When a sample cup fails its test, a solenoid pushes this part 4 mm into the cup's path, so that the cup can't roll out of its carousel. At rest it must be flush. Take the plate's inner face, beside the lane, as datum, and measure outward from it. The part slides in a plastic bush with a bore of 4.92 mm, which reaches from 0 to 7 mm. The solenoid's frame begins at 15 mm. Its 1.5 mm pin enters your part by 4.5 mm and will be bonded there; its own spring pulls back. Both ends of the stroke must be positive stops. The cup's near face is 1 mm inside the lane. The solenoid holds with 4 N. If the carousel jams a cup against your part, about 15 N acts across it. Flour is about. One per machine, 120 a year.

Stainless 303 turns well, doesn't rust and slides in plastic without oil. The part comes from bar, with the hole for the solenoid's pin drilled from the other end.

The shank is 4.85 mm across, which leaves 0.07 mm of play in the bush. It is 11 mm long: 7 for the bush and 4 for the stroke.

A collar then fills the other 4 mm up to the solenoid. At rest it lies on the solenoid's frame and the tip is flush. Pushed out, it meets the bush after exactly 4 mm. At 7.5 mm across it can't enter the bore.

Out in the lane, the tip reaches 3 mm behind the cup's face. A 0.5 mm chamfer eases it past an edge. The 15 N at the tip bends the shank with 15 × 4 / 11.2 = 5 MPa, so guidance sets the size, not strength.

The model, in OpenSCAD:

```openscad
// Reject post.

$fn = 96;

post_d = 5;
post_stroke = 4;
post_collar_d = 7.5;
post_collar_t = 4;
bush_l = 7;
bush_press = 0.08;
solenoid_pin = 1.5;
solenoid_grip = 4.5;

stem_chamfer = 0.5;
collar_chamfer = 0.2;
eps = 0.01;

collar = bush_l + post_stroke;
top = collar + post_collar_t;
d = post_d - bush_press - 0.07;  // the bush closes in when it is pressed home

// A hole of diameter d, going down from z = 0.
module drill(d, depth) {
    translate([0, 0, -depth])
        cylinder(d = d, h = depth + eps);
}

module post() {
    difference() {
        rotate_extrude()
            polygon([
                [0, 0],
                [d / 2 - stem_chamfer, 0],
                [d / 2, stem_chamfer],
                [d / 2, collar],
                [post_collar_d / 2 - collar_chamfer, collar],
                [post_collar_d / 2, collar + collar_chamfer],
                [post_collar_d / 2, top - collar_chamfer],
                [post_collar_d / 2 - collar_chamfer, top],
                [0, top]
            ]);
        translate([0, 0, top])
            drill(solenoid_pin + 0.05, solenoid_grip + 0.5);
    }
}

post();
```
